Two cables plug into the rear of a welding actuator and run forward along its top; they need something to be strapped to, and a breather beneath needs a roof. Datum is the front head's flat top, at its front edge on the centre line. Two M3 threads lie 15 mm back and 14 either side. The breather, 20 mm across its hexagon's corners and 7 high, is 36.5 back. From 56 back the housing is a round sleeve, 85 mm across, whose top lies 0.5 below the datum. From 148 back the housing is flat again and 7 mm higher than the datum. At 202 stands a connector housing with an 8 mm hole, 5 deep, centred 27 up and 14 to one side; the two plugs' axes lie 23 either side of that hole and need 15 mm clear. Spatter and water fall on it. The cables' pull is light. Quantity: 300 a year.

The shape is long, hollow and cranked, and at 300 a year a mould won't pay. I print it in PA12 powder with 2.5 mm walls, open below, and paint it. How it stands up to spatter has to be tested.

At the front a pad 47 x 52 mm covers the breather. Air reaches it through the hollow spine behind, which is open below. Two full-height bosses, 10 mm across, take the M3 screws, so tightening them doesn't crush the roof.

This spine is 24 mm wide and runs in line with the connector housing's hole. Its underside climbs 10.5 mm to clear the higher housing. Between the plugs it narrows to 14, which leaves 16 mm from each axis for plug and fingers.

The rear end has no screws. A 7.4 mm spigot slides into the 8 mm hole, with enough play for a printed part. A notch in the side wall nearer the centre line lets a 25 mm strap pass beneath the spine.

CAD program (OpenSCAD, mm):

```openscad
// Cable duct. Carries the mating cables and roofs the vent. Z up from the head's top,
// X rearward from the duct's own front, which lies 8 behind the head's front edge.

$fn = 96;

CLEARANCE_3 = 3.4;
GASKET_GAP = 0.8;
BLOCK_W = 100;
AXIS_Z = BLOCK_W / 2;
HEAD_W = 86;
HEAD_TOP = AXIS_Z + HEAD_W / 2;
BOX_L = 32;
HOUSING_S = BOX_L + GASKET_GAP;
HOUSING_L = 19;
HOUSING_Y = -14;
HOUSING_Z = 114.5;
DUCT_S = 246;
DUCT_W = 24;
DUCT_H = 23.5;
DUCT_WALL = 2.5;
DUCT_R = 3;
PAD_L = 47;
// leaves 16 round each receptacle's axis for the M17 plugs and fingers
WAIST_W = 14;
WAIST_X = 82;
WAIST_L = 40;
WAIST_R = 30;
// at its end and round its spigot
DUCT_GAP = 0.8;
DUCT_PLAY = 0.6;
DUCT_L = DUCT_S - HOUSING_S - HOUSING_L - DUCT_GAP;
PAD_W = DUCT_W - 2 * HOUSING_Y;
CRANK_X = 128;
CRANK_UNDER_L = 14;
CRANK_UNDER_H = 10.5;
CRANK_TOP_L = 18;
CRANK_TOP_H = 11;
CRANK_R = 10;
DUCT_SCREW_S = 239;
DUCT_SCREW_Y = 14;
DUCT_BOSS_D = 10;
DUCT_SEAT_D = 8;
DUCT_SPIGOT_L = 5;
DUCT_SPIGOT_RISE = 5.5;
STRAP_NOTCH_H = 3.5;
STRAP_S = 193;
STRAP_W = 25;
SPIGOT_CHAMFER = 0.4;
ARC_STEP = 2;  // degrees per facet of a drawn arc
EPS = 0.01;

// The corner b = [x, y, radius] on the way from a to c, as a list of [point, normal to the right].
function bend(a, b, c) =
    let (h = atan2(b.y - a.y, b.x - a.x),
         turn = (atan2(c.y - b.y, c.x - b.x) - h + 540) % 360 - 180,
         r = b.z,
         s = sign(turn),
         n = ceil(abs(turn) / ARC_STEP),
         centre = [b.x, b.y] - r * tan(abs(turn) / 2) * [cos(h), sin(h)] - s * r * [sin(h), -cos(h)])
    [for (i = [0 : r > 0 ? n : 0])
        let (g = h + turn * i / n, right = [sin(g), -cos(g)])
        [centre + s * r * right, right]];

// All corners of a closed outline of [x, y, radius].
function bends(p) =
    let (n = len(p))
    [for (i = [0 : n - 1]) each bend(p[(i + n - 1) % n], p[i], p[(i + 1) % n])];

function points(frames) = [for (f = frames) f[0]];
function without_ends(list) = [for (i = [1 : len(list) - 2]) list[i]];

// The roof from the side, rear to front.
function duct_roof(wall) =
    let (top = DUCT_H - wall, crank = CRANK_X + wall / 4)
    [[DUCT_L - wall, top + CRANK_TOP_H, 0],
     [crank + CRANK_TOP_L, top + CRANK_TOP_H, CRANK_R],
     [crank, top, CRANK_R],
     [wall, top, 0]];

// The duct from the side; with a wall, the room inside it, which is open below.
function duct_side(wall) =
    let (under = -wall)
    concat(duct_roof(wall),
        [[wall, under, 0],
         [CRANK_X, under, 0],
         [CRANK_X + CRANK_UNDER_L, under + CRANK_UNDER_H, 0],
         [DUCT_L - wall, under + CRANK_UNDER_H, 0]]);

// The duct and its pad from above, or the room inside them.
function duct_plan(wall) =
    let (wide = DUCT_W / 2 - wall,
         narrow = WAIST_W / 2 - wall,
         pad = PAD_W / 2 - wall,
         r = wall > 0 ? 0 : DUCT_R)
    [[DUCT_L, HOUSING_Y - narrow, 0],
     [WAIST_X + WAIST_L, HOUSING_Y - narrow, WAIST_R],
     [WAIST_X, HOUSING_Y - wide, WAIST_R],
     [0, -pad, r],
     [0, pad, r],
     [PAD_L - wall, pad, r],
     [PAD_L - wall, HOUSING_Y + wide, r],
     [WAIST_X, HOUSING_Y + wide, WAIST_R],
     [WAIST_X + WAIST_L, HOUSING_Y + narrow, WAIST_R],
     [DUCT_L, HOUSING_Y + narrow, 0]];

module duct_run(wall) {
    intersection() {
        rotate([90, 0, 0])
            linear_extrude(PAD_W + 2, center = true)
                polygon(points(bends(duct_side(wall))));
        translate([0, 0, -DUCT_WALL])
            linear_extrude(2 * DUCT_H)
                polygon(points(bends(duct_plan(wall))));
    }
}

// Sweeps a profile along frames of [point, inward, up].
module sweep(profile, frames) {
    m = len(profile);
    n = len(frames);
    polyhedron(
        points = [for (f = frames, p = profile) f[0] + p.x * f[1] + p.y * f[2]],
        faces = concat(
            [[for (j = [m - 1 : -1 : 0]) j]],
            [for (i = [0 : n - 2], j = [0 : m - 1])
                let (k = (j + 1) % m)
                each [[i * m + j, i * m + k, (i + 1) * m + k],
                      [i * m + j, (i + 1) * m + k, (i + 1) * m + j]]],
            [[for (j = [0 : m - 1]) (n - 1) * m + j]]));
}

// What the fillet takes off the rim, up the crank on both sides and round the pad.
module rim_waste() {
    arc = [for (a = [1 : ARC_STEP : 89]) DUCT_R * [1 - cos(a), sin(a) - 1]];
    profile = concat(arc, [[arc[len(arc) - 1].x, 1], [-1, 1], [-1, arc[0].y]]);
    climb = concat([[[DUCT_L + 1, DUCT_H + CRANK_TOP_H], [0, 1]]],
                   without_ends(bends(duct_roof(0))));
    right = [for (f = climb)
        [[f[0].x, HOUSING_Y - WAIST_W / 2, f[0].y], [0, 1, 0], [f[1].x, 0, f[1].y]]];
    round_pad = [for (f = without_ends(bends(duct_plan(0))))
        [[f[0].x, f[0].y, DUCT_H], [f[1].x, f[1].y, 0], [0, 0, 1]]];
    left = [for (i = [len(climb) - 1 : -1 : 0])
        let (f = climb[i])
        [[f[0].x, HOUSING_Y + WAIST_W / 2, f[0].y], [0, -1, 0], [f[1].x, 0, f[1].y]]];
    sweep(profile, concat(right, round_pad, left));
}

module at_screws() {
    for (y = [DUCT_SCREW_Y, -DUCT_SCREW_Y])
        translate([DUCT_S - DUCT_SCREW_S, y, 0])
            children();
}

module spigot() {
    r = (DUCT_SEAT_D - DUCT_PLAY) / 2;
    rotate([0, 90, 0]) {
        translate([0, 0, -1])
            cylinder(r = r, h = DUCT_SPIGOT_L - SPIGOT_CHAMFER + 1);
        translate([0, 0, DUCT_SPIGOT_L - SPIGOT_CHAMFER - EPS])
            rotate_extrude()
                polygon([[0, 0], [r, 0], [r, EPS],
                         [r - SPIGOT_CHAMFER, SPIGOT_CHAMFER + EPS], [0, SPIGOT_CHAMFER + EPS]]);
    }
}

module duct() {
    difference() {
        union() {
            difference() {
                duct_run(0);
                rim_waste();
                duct_run(DUCT_WALL);
            }
            at_screws() cylinder(d = DUCT_BOSS_D, h = DUCT_H);
        }
        at_screws()
            translate([0, 0, -EPS])
                cylinder(d = CLEARANCE_3, h = DUCT_H + 2 * EPS);
        // the strap clears the sleeve
        translate([DUCT_S - STRAP_S - 0.5, HOUSING_Y + DUCT_W / 2 - 1.5 * DUCT_WALL, -EPS])
            cube([STRAP_W + 1, 3 * DUCT_WALL, STRAP_NOTCH_H + EPS]);
    }
    // plugs into the housing
    translate([DUCT_L, HOUSING_Y, HOUSING_Z + DUCT_SPIGOT_RISE - HEAD_TOP])
        spigot();
}

duct();
```
